- Screw top of a straw bottle: mouthpiece, air inlet, and base for a sprung cover and its release button.
- Datum: deck top on the axis; front is −y; mm.
- Neck: 61 across, rim at z −4; right-hand ridge to 64.8, 2.6 wide at its root, pitch 4.233, 15° lower flank, two turns up from −24.5 at the front. Shoulder at −31.5.
- Gasket: bore 53.6, 2.3 thick, on the rim.
- Cover: 17 wide arm, 2.5 pin at y 35.5, z 3.3. Its 45° plug is 5 to 9 across, tip at z 15.9, and yields 1.8. Its catch tab, 8.6 wide at y −32 to −29.4, dips 0.5 below the deck top.
- Button: 22 across, axis z −3; tail 12.2 wide, top at 4.6, must not lift. Spring 5.5 across, seat at y −34.3, z −8.2.
- Latch: inner radius 14, on a 2 mm pin at y −37.5, z −3.
- Air grommet: 5.4 stem at y 21.5, gripping 2.2.
- Straw sleeve: 8.4 socket.
- Loads: hinge 235 N; latch pin 42 N from the latch, and 60 N from the button, which stops on it.
- 200,000 yearly.

Everything meets here, so one PP injection moulding carries it all, with splits round the collar and a slide for the button's room.

The collar is 3.5 mm thick at the thread. The groove is chased after moulding and ends in a 4 mm wide relief, with 1.5 mm of wall left behind it. The bore centres the neck's rim, and a barbed lip under the 2.2 mm deck holds the gasket.

The spout is 25 mm across and 22 mm high. A funnel in its mouth receives the plug, and a barbed 9 mm spigot inside takes the sleeve.

At the front, a half-round boss of 13.6 mm radius guides the button and stays inside the latch's 14 mm. A bridge over the tail keeps the button from cocking.

The lugs are 4 mm thick at the pin: 235 N shared by two is 118/(4 × 2.5) = 12 MPa. Below the eyes they thin to ribs to limit sink. Pin holes are 0.1 mm under size for a press fit.

The part in FreeCAD (millimetres):

```python
"""Lid."""

import FreeCAD as App
import Part
from FreeCAD import Vector
from math import cos, radians, sin, tan

PLAY = 0.25  # between moulded faces that move
PRESS = 0.1  # pins in their seats, on the diameter; their knurls, which stand 0.2 more, are not drawn
BARB = 0.2
BARB_L = 1
DRAFT = 0.6
NECK_R = 30.5
THREAD_R, PITCH, TURNS, THREAD_Z = 32.4, 25.4 / 6, 2, 180.5
THREAD_W = 2.6
FLANK = 15
RUN_ON = 10
THREAD_PLAY = 0.4  # over each crest
GROOVE_W, RELIEF_Z, RELIEF_W = 1.7, -18.1, 4
DECK_Z, DECK_T = 205, 2.2
COLLAR_H, COLLAR_R, COLLAR_TOP_R, COLLAR_ROUND = 29.5, 35.25, 33.5, 2.4
SEAM_W, SEAM_H = 0.4, 0.12
SPOUT_R, SPOUT_FOOT_R, SPOUT_H, SPOUT_WALL = 12.5, 12.9, 22, 1.8
BORE_R, MOUTH_R, MOUTH_H = 30.85, 32.85, 1.2  # the bore centres the neck's rim
COLLAR_WALL = 3.5  # as moulded, even from the mouth to the relief; it thins from there to the deck
LIP_R, LIP_T, LIP_H = 27.1, 1.6, 3.2  # the lip clears a blown neck whose wall is up to 2.7 thick
SIP_D, FUNNEL_R, FUNNEL_H, SPIGOT_Z = 6.5, 3.45, 3.2, 6
BOSS_R, BOSS_BORE_R, BOSS_Y, BOSS_L = 13.6, 11.3, -40.5, 14  # its length leaves a diameter of plastic ahead of the button pin
BRIDGE_Y, BRIDGE_L, BRIDGE_WALL, NOTCH_H = -28.4, 7, 1.8, 0.8  # open at both ends, so that it rinses
BUTTON_Z = -3
PIVOT_Y, BUTTON_PIN_D = -37.5, 2
TAIL_W = 12.2
TAIL_TOP = 4.6
TAIL_ROUND = 2.4
TAB_Y = -32
TAB_W = 8.6
COIL_D = 5.5
COIL_DROP, COIL_SEAT_Y, COIL_PEG_D, COIL_PEG_L = 5.2, -34.3, 4.2, 1.8
HINGE_Y = 35.5
HINGE_Z = 3.3
HINGE_PIN_D = 2.5
ARM_W = 17
LUG_R, LUG_T, LUG_Y, LUG_FOOT, LUG_TAPER, LUG_TAPER_Z = 4, 4, 29.7, 26, 8, 1
STRAW_D = 9
VENT_Y = 21.5
VENT_HOLE_D = 5
SLOPE = tan(radians(DRAFT))
ROOT_R = THREAD_R + THREAD_PLAY
RELIEF_R = ROOT_R + 0.05
GROOVE_OPEN = GROOVE_W + 2 * (ROOT_R - NECK_R) * tan(radians(FLANK))
GROOVE_Z = THREAD_Z - DECK_Z + (GROOVE_OPEN - THREAD_W) / 2 - 0.08  # flank on flank with the neck's ridge
LUG_X = ARM_W / 2 + PLAY


def outline(points, rounds=None, y=0):
    """The closed wire through points (x, z) at y; rounds gives the radius of each rounded corner."""
    rounds = rounds or {}
    corners = [Vector(px, y, pz) for px, pz in points]
    count = len(corners)
    bends = []
    for i, corner in enumerate(corners):
        radius = rounds.get(points[i], 0)
        if not radius:
            bends.append([corner])
            continue
        back = (corners[i - 1] - corner).normalize()
        ahead = (corners[(i + 1) % count] - corner).normalize()
        half = back.getAngle(ahead) / 2
        reach = radius / tan(half)
        middle = (back + ahead).normalize() * (radius / sin(half) - radius)
        bends.append([corner + back * reach, corner + middle, corner + ahead * reach])
    edges = []
    for i, bend in enumerate(bends):
        if len(bend) == 3:
            edges.append(Part.Arc(*bend).toShape())
        edges.append(Part.LineSegment(bend[-1], bends[(i + 1) % count][0]).toShape())
    return Part.Wire(edges)


def turned(points, rounds):
    """The outline, drawn as radius and height, turned about the lid's axis."""
    return Part.Face(outline(points, rounds)).revolve(Vector(0, 0, 0), Vector(0, 0, 1), 360)


def side_face(points, x=0):
    """The face with corners (y, z) at x."""
    corners = [Vector(x, py, pz) for py, pz in points]
    return Part.Face(Part.makePolygon(corners + corners[:1]))


def drafted_slot(width, flat_z, round_z, radius, y, length):
    """A slot along +y that narrows by the draft, with its corners at round_z rounded."""
    sections = []
    for inset, section_y in ((0, y), (length * SLOPE, y + length)):
        x = width / 2 - inset
        dz = inset if round_z > flat_z else -inset
        corners = [(-x, flat_z + dz), (x, flat_z + dz), (x, round_z - dz), (-x, round_z - dz)]
        rounds = {corner: radius - inset for corner in corners[2:]}
        sections.append(outline(corners, rounds, section_y))
    return Part.makeLoft(sections, True, True)


def barb(r, z):
    """The outline of a barb round a tube of radius r, down to the tube's end at z."""
    return [(r, z + BARB_L), (r + BARB, z + BARB_L - BARB), (r - BARB, z)]


def thread_groove():
    """The right-hand groove for the neck's thread. It runs out through the mouth and into the relief."""
    z = GROOVE_Z - 2 * PITCH - PITCH * RUN_ON / 360
    (r0, h0), (r1, h1) = [(r, GROOVE_OPEN / 2 - (r - NECK_R) * tan(radians(FLANK))) for r in (NECK_R - 0.3, ROOT_R)]
    helix = Part.Wire(Part.makeHelix(PITCH, PITCH * (TURNS + 2 + RUN_ON / 180), NECK_R))
    profile = outline([(r0, -h0), (r1, -h1), (r1, h1), (r0, h0)])
    groove = helix.makePipeShell([profile], True, True)
    groove.Placement = App.Placement(Vector(0, 0, z), App.Rotation(Vector(0, 0, 1), -90 - RUN_ON))
    return groove


def tail_passage():
    """The room under the bridge that the tail slides in; it narrows to the back."""
    grow = PLAY - 0.05 + (TAB_Y - BRIDGE_Y) * SLOPE
    return drafted_slot(TAIL_W + 2 * grow, PLAY - grow, TAIL_TOP + grow, TAIL_ROUND + grow, BRIDGE_Y, BRIDGE_L)


def collar_r(z):
    """The collar's outside radius at height z."""
    return COLLAR_TOP_R + (COLLAR_TOP_R - COLLAR_R) * z / COLLAR_H


def button_boss(seam_z):
    """The half ring round the button, with the seat of its spring."""
    ring = side_face([
        (BOSS_Y, BUTTON_Z + BOSS_BORE_R),
        (BOSS_Y, BUTTON_Z + BOSS_R),
        (BOSS_Y + BOSS_L, BUTTON_Z + BOSS_R),
        (BOSS_Y + BOSS_L, BUTTON_Z + BOSS_BORE_R - BOSS_L * SLOPE),
    ]).revolve(Vector(0, BOSS_Y, BUTTON_Z), Vector(0, 1, 0), 360)
    ring = ring.makeFillet(0.4, [edge for edge in ring.Edges if edge.BoundBox.YMax < BOSS_Y + 0.1])
    above = Part.makeBox(4 * BOSS_R, 4 * BOSS_L, 2 * BOSS_R, Vector(-2 * BOSS_R, BOSS_Y - 2 * BOSS_L, 0))
    # the seam runs on over the boss
    seam_l = BOSS_R - BOSS_BORE_R - 1
    seam = Part.makeBox(SEAM_W, 2 * SEAM_H, seam_l, Vector(-SEAM_W / 2, BOSS_Y - SEAM_H, seam_z - seam_l / 2))
    # spring seat and peg
    coil = Vector(0, COIL_SEAT_Y, BUTTON_Z - COIL_DROP)
    seat = Part.makeCylinder(COIL_D / 2 + 0.3, 2, coil, Vector(0, 1, 0))
    peg = Part.makeCone(
        COIL_PEG_D / 2, COIL_PEG_D / 2 - COIL_PEG_L * tan(radians(5)), COIL_PEG_L, coil, Vector(0, -1, 0)
    )
    return ring.cut(above).multiFuse([seam, seat.fuse(peg)])


def hinge_lug():
    """The hinge lug on the +x side."""
    tail, nose = [
        Vector(0, HINGE_Y + LUG_R * cos(radians(a)), HINGE_Z + LUG_R * sin(radians(a))) for a in (-20, 140)
    ]
    outer = LUG_X + LUG_T
    section = Part.Face(outline([
        (LUG_X - COLLAR_H * SLOPE, -COLLAR_H),
        (outer - (COLLAR_H + LUG_TAPER_Z) * tan(radians(LUG_TAPER)), -COLLAR_H),  # below its eye it thins to a rib
        (outer, LUG_TAPER_Z),
        (outer, COLLAR_H),
        (LUG_X + COLLAR_H * SLOPE, COLLAR_H),
    ])).extrude(Vector(0, 2 * HINGE_Y, 0))
    front, foot = Vector(0, LUG_Y, -0.5), Vector(0, LUG_Y, -LUG_FOOT)
    side = Part.Wire([
        Part.Arc(tail, Vector(0, HINGE_Y, HINGE_Z + LUG_R), nose).toShape(),
        Part.LineSegment(nose, front).toShape(),
        Part.LineSegment(front, foot).toShape(),
        Part.LineSegment(foot, tail).toShape(),
    ])
    return Part.Face(side).extrude(Vector(2 * LUG_X, 0, 0)).common(section)


def at_lug_foot(edge):
    """Whether the edge is one where a hinge lug meets the collar."""
    box = edge.BoundBox
    return box.YMin > 28 and box.ZMax < 0.5 and box.XMin * box.XMax > 0


def lid_moulding():
    """The lid before its thread is cut."""
    spout_in, funnel = SPOUT_R - SPOUT_WALL, SPOUT_H - FUNNEL_H
    seam_z = BUTTON_Z - (BOSS_R + BOSS_BORE_R) / 2
    seam_r = collar_r(seam_z)

    outside = [
        (0, -COLLAR_H), (COLLAR_R, -COLLAR_H), (COLLAR_TOP_R, 0), (SPOUT_FOOT_R, 0), (SPOUT_R, SPOUT_H), (spout_in, SPOUT_H),
        (FUNNEL_R, funnel), (SIP_D / 2, SPIGOT_Z), (0, SPIGOT_Z),
    ]
    rounds = {(COLLAR_TOP_R, 0): COLLAR_ROUND}
    for corner in ((SPOUT_FOOT_R, 0), (SPOUT_R, SPOUT_H), (spout_in, SPOUT_H), (FUNNEL_R, funnel)):
        rounds[corner] = 1

    # the seam where the mould's splits meet
    seam = side_face(
        [(-COLLAR_R - SEAM_H, -COLLAR_H), (1 - COLLAR_R, -COLLAR_H), (1 - seam_r, seam_z), (-seam_r - SEAM_H, seam_z)],
        -SEAM_W / 2,
    ).extrude(Vector(SEAM_W, 0, 0))
    lug = hinge_lug()
    other_lug = lug.mirror(Vector(0, 0, 0), Vector(1, 0, 0))
    lid = turned(outside, rounds).multiFuse([seam, button_boss(seam_z), lug, other_lug]).removeSplitter()
    lid = lid.makeFillet(0.6, [edge for edge in lid.Edges if at_lug_foot(edge)])

    # gasket seat, lip and spigot
    skirt = [(MOUTH_R, -COLLAR_H), *[(collar_r(z) - COLLAR_WALL, z) for z in (MOUTH_H - COLLAR_H, RELIEF_Z)], (BORE_R, -DECK_T)]
    tip = -DECK_T - LIP_H
    lip = [(LIP_R + 0.3, -DECK_T), (LIP_R, -DECK_T - 0.5), (LIP_R, tip + 1.6), (LIP_R + BARB, tip + 0.8), (LIP_R - 0.1, tip),
           (LIP_R - LIP_T / 2, tip), (LIP_R - LIP_T, -DECK_T)]  # of even thickness at its barb, so that it bends out of the core
    spout = [(SPOUT_FOOT_R - SPOUT_WALL, -DECK_T), (spout_in, SPOUT_H - SPOUT_WALL)]
    spigot = [(STRAW_D / 2 + 0.1, funnel - SPOUT_WALL + 0.5), *barb(STRAW_D / 2, SPIGOT_Z)]
    room = [(0, -COLLAR_H), *skirt, *lip, *spout, *spigot, (0, SPIGOT_Z)]
    rounds = {spout[0]: 2.5}
    for corner in (skirt[-1], lip[-1], spout[1], spigot[0]):
        rounds[corner] = 0.6
    lid = lid.cut(turned(room, rounds))

    # a bridge holds the button's tail down
    bridge_x = TAIL_W / 2 + PLAY + BRIDGE_WALL
    bridge_h = TAIL_TOP + PLAY + BRIDGE_WALL
    inset = bridge_h * SLOPE
    top = [(bridge_x - inset, bridge_h), (inset - bridge_x, bridge_h)]
    arch = outline(
        [(-bridge_x, 0), (bridge_x, 0), *top], {corner: TAIL_ROUND + BRIDGE_WALL for corner in top}, BRIDGE_Y
    )
    ends = side_face(
        [
            (BRIDGE_Y, 0),
            (BRIDGE_Y + BRIDGE_L, 0),
            (BRIDGE_Y + BRIDGE_L - inset, bridge_h),
            (BRIDGE_Y + inset, bridge_h),
        ],
        -TAIL_W,
    ).extrude(Vector(2 * TAIL_W, 0, 0))
    bridge = Part.Face(arch).extrude(Vector(0, BRIDGE_L, 0)).common(ends)
    lid = lid.fuse(bridge).cut(tail_passage())

    # a notch in the deck's edge takes the tab's tip
    notch_l = COLLAR_TOP_R + BRIDGE_Y + 1
    grow = notch_l * SLOPE
    lid = lid.cut(drafted_slot(
        TAB_W + PLAY + 2 * grow, NOTCH_H + grow, -NOTCH_H - grow, 0.5 + grow, BRIDGE_Y - 0.5 - notch_l, notch_l
    ))

    lid = lid.cut(Part.makeCylinder(VENT_HOLE_D / 2, 3 * DECK_T, Vector(0, VENT_Y, -1.5 * DECK_T)))
    for y, z, d in ((PIVOT_Y, BUTTON_Z, BUTTON_PIN_D), (HINGE_Y, HINGE_Z, HINGE_PIN_D)):
        lid = lid.cut(Part.makeCylinder((d - PRESS) / 2, 2 * COLLAR_R, Vector(-COLLAR_R, y, z), Vector(1, 0, 0)))
    return lid


relief = Part.makeCylinder(RELIEF_R, RELIEF_W, Vector(0, 0, RELIEF_Z))

result = lid_moulding().cut(relief).cut(thread_groove())
Part.show(result)
```
